Users pour water into a vacuum pump's tank through an opening in its deck, 106 x 240 mm with 8 mm corners. Design the cover for it. Around the opening is a recess, 128 x 271 mm with 13 mm corners and 3 mm deep, in which the cover lies loose. Up to 20 L/min of pumped gas, damp and sometimes with ethanol vapour, has to escape through the cover while splashes stay in. It is lifted with one hand, often wet, several times a day. Yearly need: 5,000.

The lid is a PP moulding held by its own weight. Its 126 x 269 mm flange has 1 mm of play a side in the recess and overlaps the opening by 9 mm or more all round. At 3 mm thick it lies flush with the deck.

A hollow crown with 2.5 mm walls rises to 27 mm. Its sides lean 17°, so core and cavity part in a straight pull. The grip must not need a second piece, so a round dish, 70 mm across and 12 mm deep, is sunk into the crown and a 9 mm bar left across it. Fingers go in on both sides of the bar, which is cored from below to keep its walls even.

Six slots, 2.4 mm wide, let the gas out. Together they open about 175 mm², so 20 L/min leaves at 1.9 m/s. They sit in two groups near the ends, away from the hand.

The model, in FreeCAD:

```python
"""Fill lid."""

import math
import FreeCAD as App
import Part
from FreeCAD import Vector

RECESS = 3
LID_W = 126
LID_D = 269
LID_R = 12
LID_H = 27
LID_WALL = 2.5
CROWN_W, CROWN_D, CROWN_LEAN = 106, 230, 17
DISH_D, DISH_DEEP, GRIP_W, LID_SLOT_Y = 70, 12, 9, 85


def tan(degrees):
    return math.tan(math.radians(degrees))


def outline(radius, z, corners):
    """A closed wire of arcs, each given as (x, y, start, end), joined by lines."""
    arcs = [Part.makeCircle(radius, Vector(x, y, z), Vector(0, 0, 1), start, end) for x, y, start, end in corners]
    edges = []
    for arc, following in zip(arcs, arcs[1:] + arcs[:1]):
        edges += [arc, Part.makeLine(arc.lastVertex().Point, following.firstVertex().Point)]
    return Part.Wire(edges)


def rounded_rectangle(width, depth, radius, z):
    x, y = width / 2 - radius, depth / 2 - radius
    return outline(radius, z, [(x, y, 0, 90), (-x, y, 90, 180), (-x, -y, 180, 270), (x, -y, 270, 360)])


def tapered(width, depth, radius, z0, z1, lean, edge=0):
    """A rounded block that leans inward from z0 to z1, where its edge is rounded."""
    less = 2 * abs(z1 - z0) * tan(lean)
    block = Part.makeLoft(
        [rounded_rectangle(width - d, depth - d, radius, z) for z, d in ((z0, 0), (z1, less))],
        True,  # solid
        True,  # ruled
    )
    if edge:
        block = block.makeFillet(edge, [e for e in block.Edges if abs(e.CenterOfMass.z - z1) < 0.01])
    return block


def rib(length, width, z0, z1):
    """A drafted rib along x, with its root at z0."""
    x = -length / 2
    root = width / 2
    top = root - (z1 - z0) * tan(0.7)
    profile = Part.makePolygon([
        Vector(x, -root, z0),
        Vector(x, root, z0),
        Vector(x, top, z1),
        Vector(x, -top, z1),
        Vector(x, -root, z0),
    ])
    return Part.Face(profile).extrude(Vector(length, 0, 0))


def lid_crown(inset):
    ball = (DISH_D**2 / 4 + DISH_DEEP**2) / (2 * DISH_DEEP)
    dish = Part.makeSphere(ball + inset, Vector(0, 0, LID_H - DISH_DEEP + ball))
    dish = dish.cut(rib(2 * DISH_D, GRIP_W + 0.5 - 2 * inset, 0, LID_H + 1))
    crown = tapered(CROWN_W + 2 - 2 * inset, CROWN_D + 2 - 2 * inset, 8 - inset, 0, LID_H - inset, CROWN_LEAN, 4 - inset)
    return crown.cut(dish)


lid = tapered(LID_W, LID_D, LID_R, 0, RECESS, 2)
lid = lid.fuse(lid_crown(0)).removeSplitter()
lid = lid.cut(lid_crown(LID_WALL))

# vents for the pumped gas
vents = []
for y in (-LID_SLOT_Y, LID_SLOT_Y):
    for x, length in ((-10, 11), (0, 16), (10, 11)):
        reach = (length - 2.4) / 2
        slot = outline(1.2, LID_H, [(x, y + reach, 0, 180), (x, y - reach, 180, 360)])
        vents.append(Part.Face(slot).extrude(Vector(0, 0, -LID_WALL)))
lid = lid.cut(vents)

# ring round the sprue's mark
ring = Part.makeCylinder(3.5, 0.4, Vector(0, 0, LID_H - 0.4))
ring = ring.cut(Part.makeCylinder(2.5, 0.4, Vector(0, 0, LID_H - 0.4)))
lid = lid.cut(ring)

result = lid.removeSplitter()
Part.show(result)
```
